- A street skateboard's wheel: it rolls on rough concrete, slides sideways in tricks and meets grit and damp.
- It turns on two ball bearings, 22 mm outside and 7 mm wide, set 10 mm apart about the wheel's middle. Riders change them by hand, but they must not creep in use.
- A spacer 11 mm across runs between the bearings.
- The hanger's end, 15 mm across, stands 12.8 mm from the wheel's middle and widens away from it. On the other side a 1/2 inch nut must be reached with a socket.
- Room: at most 60 mm across, so that the board can lean, and 34 mm wide, to stay under the deck.
- Load: 500 N with a rider over one axle, 1,250 N in a landing.
- 80,000 a year.

Hard polyurethane (99A) rolls, slides and grips a bearing without a separate hub, so the wheel is one piece. It is cast in a shut mould, and the tread is then turned true to the bearing seats.

- **Size:** 52 mm across and 32 mm wide, inside the room given. The flat tread is 18 mm wide, with rounded shoulders on either side.
- **Seats:** 21.8 mm for a 22 mm bearing. The 0.2 mm of squeeze stops creep and still lets the bearing be pushed out.
- **Web:** 10 mm wide between the seats, which sets the bearings' distance. Its 16 mm bore supports the outer rings and clears the 11 mm spacer.
- **Mouths:** both faces stand 4 mm beyond the bearings and open to about 33 mm. That leaves room for the hanger's end on one side and the socket on the other. The shape is the same on both sides, so the wheel can be turned round when it wears.

The part in CadQuery (millimetres):

```python
"""Wheel."""

import cadquery as cq

WHEEL_D, WHEEL_W, TREAD_W = 52, 32, 18
SIDE_D, SIDE_R, MOUTH_D, MOUTH_R = 44, 8, 28, 5
BEARING_W = 7
WHEEL_SEAT_D, WHEEL_BORE = 21.8, 16  # press fit for the 608 bearings
SPACER_L = 10
HUB_HALF = SPACER_L / 2 + BEARING_W
stock = 0

half = (
    cq.Workplane("XZ")
    .polyline([
        (WHEEL_BORE / 2, 0), (WHEEL_D / 2 + stock, 0), (WHEEL_D / 2, TREAD_W / 2), (SIDE_D / 2, WHEEL_W / 2), (MOUTH_D / 2, WHEEL_W / 2),
        (WHEEL_SEAT_D / 2, HUB_HALF), (WHEEL_SEAT_D / 2, SPACER_L / 2), (WHEEL_BORE / 2, SPACER_L / 2),
    ])
    .close()
    .revolve(360, (0, 0), (0, 1))
)
half = half.faces(">Z").edges(cq.selectors.RadiusNthSelector(-1)).fillet(SIDE_R)
half = half.faces(">Z").edges(cq.selectors.RadiusNthSelector(0)).fillet(MOUTH_R)

wheel = half.mirror("XY", union=True)

result = wheel
```
